The neck joins a flowmeter's probe tube to its head and holds the barrier that keeps gas out of the electronics if a sensor cracks.

Datum is the underside of the head's foot, 33 mm across; heights are upward.
- **Head:** bore of 25.2 mm to 5.8 mm, then 24 mm to 12.5 mm, then M20 x 1.5 to 27.5 mm. Tightened with 40 N m. A 21 x 2 mm O-ring must seal in the 24 mm bore.
- **Lock screw:** from the side at 3.5 mm. Its 2.5 mm dog point reaches in to 10 mm from the axis.
- **Probe tube:** 15 x 1.5 mm, welded on, top end at -41 mm. Five thin wires come up through it.
- **Barrier:** a PTFE disc of 12 x 2 mm, underside at 6 mm, carries five solder pins. Resin is poured on it, 14 mm deep, and must hold 24 bar from below.

The head is aluminium. In the largest main the hot clamp nut lies about 56 mm below the datum. Outdoors, IP65. 3,000 a year.

To save height, the barrier sits inside the screw joint: a well 12 mm wide and 18 mm deep runs down through the thread. The neck is turned from 304 bar, which can be welded to the tube.

**Barrier.** Gas pushes the resin with 113 mm² x 2.4 MPa = 271 N, or 271 / (π x 12 x 14) = 0.5 MPa on its bond. A 13.5 mm groove backs this up. Its sloping roof lets air out during pouring, and gas from below wedges the resin into it.

**Joint.** 40 N m gives about 40 / (0.2 x 0.02) = 10 kN. The run-out groove under the thread, 17.7 mm across, bears about 81 MPa. The 30.5 mm shoulder presses on the aluminium with 43 MPa; at 27.5 mm it would be 105 MPa.

**Seal.** The O-ring's groove is 21 mm across, which squeezes the ring by 25%. The hole for the dog point lies below the well, where 6 mm of steel remains behind it.

**Tube end.** The socket is 15 mm deep. Its lip is 0.95 mm thick, so it melts along with the tube's thin wall.

The part in CadQuery (millimetres):

```python
"""Neck. Screwed home on its shoulder at 40 N m, it is drilled through the lock screw's hole.
z runs up from the neck's lower end; the underside of the head's foot is at z = 56."""

import cadquery as cq

ENTRY_M = 20
UNDERCUT, RELIEF = 2.3, 3  # run-out groove behind a thread of pitch 1.5
TUBE_D, TUBE_BORE, TUBE_L = 15, 12, 420
NECK_Z, NECK_L, NECK_D, NECK_STEP, NECK_WAIST, NECK_TAPER = 405, 56, 30.5, 39, 27.5, 19.5
PILOT_D, PILOT_L, NECK_THREAD_L, NECK_SEAL_Z, NECK_GROOVE_D, NECK_GROOVE_W = 24, 12, 12, 9.2, 21, 2.8
LOCK_Z = 3.5
DOG_L = 2.2
DOG_HOLE = 2.6
DOG_X = 10
WELL_L = 18
LEADS_D = 8
ANCHOR_D = 13.5
ANCHOR_Z = 3
ANCHOR_W = 2
ANCHOR_ROOF = 1.5


def section(*points):
    """Half section through (diameter, z) points, to revolve about z."""
    return cq.Workplane("XZ").polyline([(d / 2, z) for d, z in points]).close()


def anchor(z):
    """The groove that holds the potting: its sloping roof lets the air out as it fills, and gas from below wedges the resin into it."""
    return section((0, z), (ANCHOR_D, z), (ANCHOR_D, z + ANCHOR_W), *[(d, z + ANCHOR_W + ANCHOR_ROOF) for d in (TUBE_BORE, 0)])


pilot, end, root = NECK_L + PILOT_L, NECK_L + PILOT_L + NECK_THREAD_L, ENTRY_M - UNDERCUT
land = PILOT_D - 0.06
neck = section((0, 0), (TUBE_D + 2, 0), (NECK_WAIST, NECK_TAPER), (NECK_WAIST, NECK_STEP - 1.5),
               (NECK_D, NECK_STEP), (NECK_D, NECK_L), (land, NECK_L), (land, pilot - 0.5), (land - 1, pilot),
               (root, pilot), (root, pilot + RELIEF), (ENTRY_M, pilot + RELIEF), (ENTRY_M, end - 1), (ENTRY_M - 2, end),
               (0, end)).revolve(360, (0, 0), (0, 1))

# groove for the O-ring
groove = (
    cq.Workplane("XY", origin=(0, 0, NECK_L + NECK_SEAL_Z))
    .circle(PILOT_D / 2)
    .circle(NECK_GROOVE_D / 2)
    .extrude(NECK_GROOVE_W / 2, both=True)
)
dog_hole = cq.Workplane("YZ", origin=(DOG_X, 0, NECK_L + LOCK_Z)).circle(DOG_HOLE / 2).extrude(DOG_L)
neck = neck.cut(groove).cut(dog_hole)

# a well for the potting, with a groove that anchors it
neck = neck.faces(">Z").workplane(origin=(0, 0, end)).cboreHole(LEADS_D, TUBE_BORE, WELL_L)
neck = neck.cut(anchor(end - WELL_L + ANCHOR_Z).revolve(360, (0, 0), (0, 1)))

neck = neck.cut(cq.Workplane("XY").circle(TUBE_BORE / 2).extrude(NECK_L))
neck = neck.cut(cq.Workplane("XY").circle(TUBE_D / 2 + 0.05).extrude(TUBE_L - NECK_Z))

result = neck
```
